Job: hold a threaded ball joint on top of an arch made of two parallel steel plates, 40 mm apart. The joint carries a corner of a moving deck.

All places are from the ball's centre: x across the arch, depth below the ball.

- The joint's stud is M33 x 2 and ends 110 mm down. Its jam nut, 53 mm across corners, must seat 68 down and is tightened to 400 N m.
- The plates' top edge is 60 down, with a notch 60 wide at its floor, 69 down. The block must not stand above the top edge.
- M10 screws cross plates and block at (±24, 96), (±58, 77) and (±58, 115).
- Worst load at the ball: 20 kN along the stud and 7 kN sideways, in the arch's plane, both alternating.
- Indoors. 120 a year.

The gap sets the thickness at 40 mm. An M33 thread leaves only 3.5 mm of wall toward each plate, but the plates lie tight against it. I mill the block from C45, which holds a fine thread better than mild steel.

Sideways load turns the block among its screws: 7 kN × 96 mm = 670 N m. The outermost screw then sees about 6 kN with its share of the direct load, which clamping friction on two faces should hold. The block is 170 mm wide, to put metal well round those screws. The two inner holes pass 2.3 mm from the thread; this is its thinnest place.

The nut's seat lies 4 mm below the block's shoulders and 1 mm above the plates' notch, so the nut bears on the block alone. The thread runs 48 mm deep and the stud fills 42 of it. The core hole goes right through, which lets chips fall out when tapping.

CAD program (CadQuery, mm):

```python
"""Crown block. The heights in the constants count up from the arch's hinge line, 592 under the ball's centre.
The solid's origin is the middle of its underside, 134 under the ball, at one plate's face; y runs up and z across the gap."""

import cadquery as cq

CLEAR = {3: 3.4, 4: 4.5, 5: 5.5, 6: 6.6, 8: 9, 10: 10.5, 12: 13.5, 16: 17.5}
YOKE_GAP = 40
CROWN_SCREWS = [(side * x, y) for x, y in ((58, 515), (58, 477), (24, 496)) for side in (1, -1)]
CROWN_Y, CROWN_SEAT, CROWN_THREAD, CROWN_R = 458, 524, 48, 9
CROWN_HALF = [(85, CROWN_Y, 2), (85, 490, 10), (70, 528, 4), (40, 528, 4), (30, CROWN_SEAT, CROWN_R)]
ROD_END_TH = 33  # thread
ROD_END_PITCH = 2  # thread pitch


def about_y(*half):
    return [*half, *[(-x, y, *r) for x, y, *r in reversed(half)]]


def crown_outline():
    """About the middle of the block's underside."""
    return about_y(*[(x, y - CROWN_Y, r) for x, y, r in CROWN_HALF])


seat = CROWN_SEAT - CROWN_Y
corners = crown_outline()
crown = cq.Workplane("XY").polyline([(x, y) for x, y, r in corners]).close().extrude(YOKE_GAP)
for x, y, r in corners:
    crown = crown.edges(cq.selectors.NearestToPointSelector((x, y, YOKE_GAP / 2))).fillet(r)

crown = (
    crown.faces(">Z")
    .workplane(origin=(0, 0, 0))
    .pushPoints([(x, y - CROWN_Y) for x, y in CROWN_SCREWS])
    .hole(CLEAR[10])
)

rod_end = cq.Workplane("ZX", origin=(0, seat, YOKE_GAP / 2))
crown = crown.cut(rod_end.circle((ROD_END_TH - ROD_END_PITCH) / 2).extrude(-seat))
crown = crown.cut(rod_end.circle(ROD_END_TH / 2).extrude(-CROWN_THREAD))  # M33 x 2

result = crown
```
